- A dry pocket that carries a cartridge heater's warmth into a bed of getter pellets. The heater must come out without opening the gas side.
- Datum: the rear face of the vessel's 316L cap; depths run into the vessel.
- Cap: 12.1 mm hole, 6 mm deep, continued by a lip 14 mm across that stands 3 mm proud. The cap goes on last, over the well.
- Heater: 7.97 mm diameter, 100 mm long, tip at 66 mm depth, up to 500 C.
- A spring of 16 mm bore surrounds the well from 6 to 28 mm. Below it a screen with a 14.3 mm hole slides along the well.
- The bed lies from 29 to 79 mm. Pellets are poured in round the well and must fill the space under its tip.
- Helium or argon at 10 bar, 20 bar without yielding. No leak above 1e-9 mbar L/s.
- Quantity: 500 a year.

Only one weld should stand between gas and heater, so the well is a single piece of 316L, turned from 14 mm bar and bored blind. The bar's own diameter suits the screen's 14.3 mm hole.

The 8 H7 bore fits the heater closely, since heat must cross that gap. It ends 2 mm beyond the heater's tip, so the heater can grow.

A 12 mm neck passes through the cap, and the shoulder below it bears on the cap's underside. At 20 bar the gas pushes the well outward with 2 × 113 = 226 N, which the shoulder takes instead of the weld. The mouth is opened to 10 mm, so its wall is 1 mm, about as thin as the cap's lip. Both edges then melt together.

The tip is a 45 degree cone, so that pellets run in under it. The 6 mm floor keeps 3.5 mm of metal between the bore's corner and the cone.

The model, in FreeCAD:

```python
"""Heater well."""

import FreeCAD as App
import Part
from FreeCAD import Vector

SPIGOT_L = 2
CAP_T = 4
LIP_H = 3
WELL_D, WELL_L, WELL_TIP, WELL_FLOOR, WELL_NECK, WELL_MOUTH, MOUTH_L = 14, 74, 4, 6, 12, 10, 4
CAP_UNDER = -CAP_T - SPIGOT_L
WELL_END = [(0, -WELL_L), (WELL_D - 2 * WELL_TIP, -WELL_L), (WELL_D, WELL_TIP - WELL_L)]  # a cone, so that pellets run in under it
HEATER_D = 8


def turned(*profile):
    """A round piece from its half section: (diameter, height) corners."""
    points = [Vector(d / 2, 0, z) for d, z in profile]
    face = Part.Face(Part.makePolygon(points + points[:1]))
    return face.revolve(Vector(0, 0, 0), Vector(0, 0, 1), 360)


well = turned(*WELL_END, (WELL_D, CAP_UNDER), (WELL_NECK, CAP_UNDER), (WELL_NECK, LIP_H), (0, LIP_H))
bore = Part.makeCylinder(HEATER_D / 2, LIP_H + WELL_L - WELL_FLOOR, Vector(0, 0, WELL_FLOOR - WELL_L))  # 8 H7
mouth = Part.makeCylinder(WELL_MOUTH / 2, MOUTH_L, Vector(0, 0, LIP_H - MOUTH_L))
well = well.cut(bore).cut(mouth)

result = well
Part.show(result)
```
